Needed: the electrical terminal at each end of a wire-wound ceramic tube in a braking resistor.

- Tube: 60 mm outside diameter, ±1%. The terminal is centred 10 mm from the tube's end and may be 20 mm wide.
- A 2.5 mm resistance wire is welded to it, lying along the tube.
- An M5 screw with a spring, about 60 N, clamps it. It must stay tight as it grows up to 0.55 mm in girth more than the ceramic.
- A flat link or ring lug is bolted to it by a separate M5 bolt. The next tube's axis is 78.7 mm away and carries the same terminal.
- Current: 17 A rms, 78 A for 2 s.
- Surroundings up to 450 °C.
- Room: 65 mm radially from the tube's axis.
- 18,000 a year.

A ring of 12 × 1.2 mm strip is enough. At the bolt holes 7.8 mm² is left, or 2.2 A/mm². Ferritic 430 stainless resists the heat and grows less than austenitic grades, so it loosens less on the ceramic.

The strip is stamped and pierced, its ears are bent and the ring is rolled. The ears stand 7.5 mm apart, which leaves travel for tube scatter and hot growth. Their screw sits 38.5 mm from the axis. With 60 N on a 7.7 mm lever, the ear root sees 60 × 7.7/2.88 = 160 MPa.

One ear is longer and turns into a flat tab, 48 mm from the axis, with its 5.5 mm hole 27 mm to the side. The link bolt is thus separate from the clamping screw, and facing tabs on two tubes lie in one plane.

The part in CadQuery (millimetres):

```python
"""Terminal band."""

import cadquery as cq

TUBE_D = 60
STRIP_W, STRIP_T = 12, 1.2  # bands and links
EAR_GAP = 7.5
EAR_HOLE_R = 38.5
EAR_END_R = 46
TAB_R = 48
TAB_HOLE = 27
TAB_L = 34
CLEAR = {3: 3.4, 4: 4.5, 5: 5.5, 6: 6.6}


def keyhole(grow):
    """Tube and ear gap as one block, grown by the given amount."""
    ears = cq.Workplane("XY").box(
        EAR_END_R, EAR_GAP + 2 * grow, STRIP_W, centered=(False, True, True)
    )
    return (
        cq.Workplane("XY")
        .cylinder(STRIP_W, TUBE_D / 2 + grow)
        .union(ears)
        .edges("|Z")
        .edges("<X")
        .fillet(2 * STRIP_T - grow)
    )


band = keyhole(STRIP_T).cut(keyhole(0))

# One ear gives way to the folded tab
band = band.cut(
    cq.Workplane("XY")
    .box(TAB_R, TAB_L, STRIP_W, centered=(False, False, True))
    .translate((EAR_HOLE_R, 0, 0))
)

# Section of the folded sheet; the inside radius is one thickness
ear = EAR_GAP / 2
tab = (
    cq.Workplane("XY")
    .moveTo(EAR_HOLE_R, ear)
    .lineTo(TAB_R - 2 * STRIP_T, ear)
    .tangentArcPoint((2 * STRIP_T, 2 * STRIP_T))
    .lineTo(TAB_R, TAB_L)
    .lineTo(TAB_R - STRIP_T, TAB_L)
    .lineTo(TAB_R - STRIP_T, ear + 2 * STRIP_T)
    .tangentArcPoint((-STRIP_T, -STRIP_T))
    .lineTo(EAR_HOLE_R, ear + STRIP_T)
    .close()
    .extrude(STRIP_W / 2, both=True)
)
band = band.union(tab)

# Screw holes through the ears and the tab
ear_hole = (
    cq.Workplane("XZ", origin=(EAR_HOLE_R, 0, 0))
    .circle(CLEAR[5] / 2)
    .extrude(EAR_GAP, both=True)
)
tab_hole = (
    cq.Workplane("YZ", origin=(TAB_R, TAB_HOLE, 0))
    .circle(CLEAR[5] / 2)
    .extrude(EAR_GAP, both=True)
)

result = band.cut(ear_hole).cut(tab_hole)
```
